- Hand tool that pushes a 150 mm silicon wafer onto a spin coater's axis, within 0.5 mm, before it is lowered onto the chuck.
- Datum: the spindle's axis, with y pointing away from the operator, and the top of a flat plastic flange.
- The wafer, 0.675 mm thick, lies on three pins, its underside 12 mm above the flange. The pins' round caps are 12 mm across from 2 to 6 mm above the flange. The front two stand at x ±48.7, y -28.1 and are the reference.
- The tool slides on the flange, which has an open mouth of 140 mm radius and ends at y -172.5. Beyond it the worktop lies 20 mm lower. A separate foot, 128 x 12 x 20 mm, bears there, held by two 3.5 mm screws at x ±52, y -244.
- It is stored upright in a pocket 144 mm wide and 20 mm deep.
- It touches the wafer's edge and is wiped with solvent.
- 30 a year.

Two pin caps give the position, so the gauge's nose has two 90° vees that close on them. Each vee touches its cap on both flanks, which fixes the gauge sideways and forward together.

The wafer is moved by a step, an arc of 75 mm radius about the spindle's axis. It wraps 135° of the wafer's edge, so one push from the front also centres it sideways.

Heights follow from the pins. The blade below the wafer is 10 mm thick and passes 2 mm under it. The step rises to 15 mm, so the wafer's edge meets it between 12 and 12.7 mm.

The body is 140 mm wide to fit its pocket, and reaches back to y -250. There the fingers have an 80 x 24 mm slot, clear of the flange, and the bar behind it takes the foot's screws.

HDPE slides easily, is softer than the wafer's edge and bears the solvent. It is milled from sheet, with vees and step cut in the same job because their relation is what centres the wafer.

CAD program (FreeCAD, mm):

```python
"""Centring gauge 150."""

import FreeCAD as App
import Part
from FreeCAD import Vector
from math import cos, radians, sin

CLEAR = {3: 3.4, 4: 4.5, 5: 5.5, 6: 6.6, 12: 13, 3.5: 4, 4.2: 4.6, 4.8: 5.5}  # clearance holes by screw size
RIB = 15
OUTLINE_R = 6


def polar(r, angle, centre=(0, 0)):
    return (centre[0] + r * cos(radians(angle)), centre[1] + r * sin(radians(angle)))


def circle_of(r, n, start=0, centre=(0, 0)):
    return [polar(r, start + 360 * k / n, centre) for k in range(n)]


WAFER_D, WAFER_PLAY = (200, 150, 100), 0.5  # SEMI M1
PIN_CAP_D = 12
LIFT_R = (WAFER_D[2] + WAFER_PLAY + PIN_CAP_D) / 2
LIFT_PINS = circle_of(LIFT_R, 3, 90)
GAUGE_W, GAUGE_T, GAUGE_BLADE, GAUGE_NOSE, GAUGE_TAIL, GAUGE_GRIP = 140, RIB, 10, 25, 250, (80, 24)  # nose and tail from the spindle's axis
GAUGE_FOOT = (GAUGE_W - 2 * OUTLINE_R, GAUGE_GRIP[1] / 2)  # stands on the deck beyond the grip, so that the gauge can't tip on the flange's edge
GAUGE_FOOT_Y, GAUGE_SCREWS = GAUGE_FOOT[1] / 2 - GAUGE_TAIL, [(-52, 0), (52, 0)]


def rounded_box(length, width, height, r):
    """A box centred on the z axis, with its upright edges rounded."""
    box = Part.makeBox(length, width, height, Vector(-length / 2, -width / 2, 0))
    return box.makeFillet(r, [e for e in box.Edges if e.BoundBox.ZLength > height / 2])


def slot(length, width, height):
    """A slot along x, centred on the z axis."""
    r = width / 2
    x = length / 2 - r
    wire = Part.Wire([
        Part.LineSegment(Vector(-x, -r, 0), Vector(x, -r, 0)).toShape(),
        Part.Arc(Vector(x, -r, 0), Vector(x + r, 0, 0), Vector(x, r, 0)).toShape(),
        Part.LineSegment(Vector(x, r, 0), Vector(-x, r, 0)).toShape(),
        Part.Arc(Vector(-x, r, 0), Vector(-x - r, 0, 0), Vector(-x, -r, 0)).toShape(),
    ])
    return Part.Face(wire).extrude(Vector(0, 0, height))


def holes(shape, points, d, z0, z1):
    for x, y in points:
        shape = shape.cut(Part.makeCylinder(d / 2, z1 - z0, Vector(x, y, z0)))
    return shape


def about(centre, points):
    return [(centre[0] + x, centre[1] + y) for x, y in points]


wafer = WAFER_D[1]

gauge = rounded_box(GAUGE_W, GAUGE_TAIL - GAUGE_NOSE, GAUGE_T, OUTLINE_R)
gauge = gauge.translated(Vector(0, -(GAUGE_NOSE + GAUGE_TAIL) / 2, 0))

notch = rounded_box(2 * PIN_CAP_D, 2 * PIN_CAP_D, GAUGE_T, 4).rotated(Vector(0, 0, 0), Vector(0, 0, 1), 45)
for x, y in LIFT_PINS[1:]:
    gauge = gauge.cut(notch.translated(Vector(x, y + PIN_CAP_D / 2**0.5, 0)))

gauge = gauge.cut(slot(*GAUGE_GRIP, GAUGE_T).translated(Vector(0, GAUGE_GRIP[1] - GAUGE_TAIL, 0)))
gauge = holes(gauge, [(0, 0)], wafer, GAUGE_BLADE, GAUGE_T)
gauge = holes(gauge, about((0, GAUGE_FOOT_Y), GAUGE_SCREWS), CLEAR[3.5], 0, GAUGE_T)

result = gauge
Part.show(result)
```
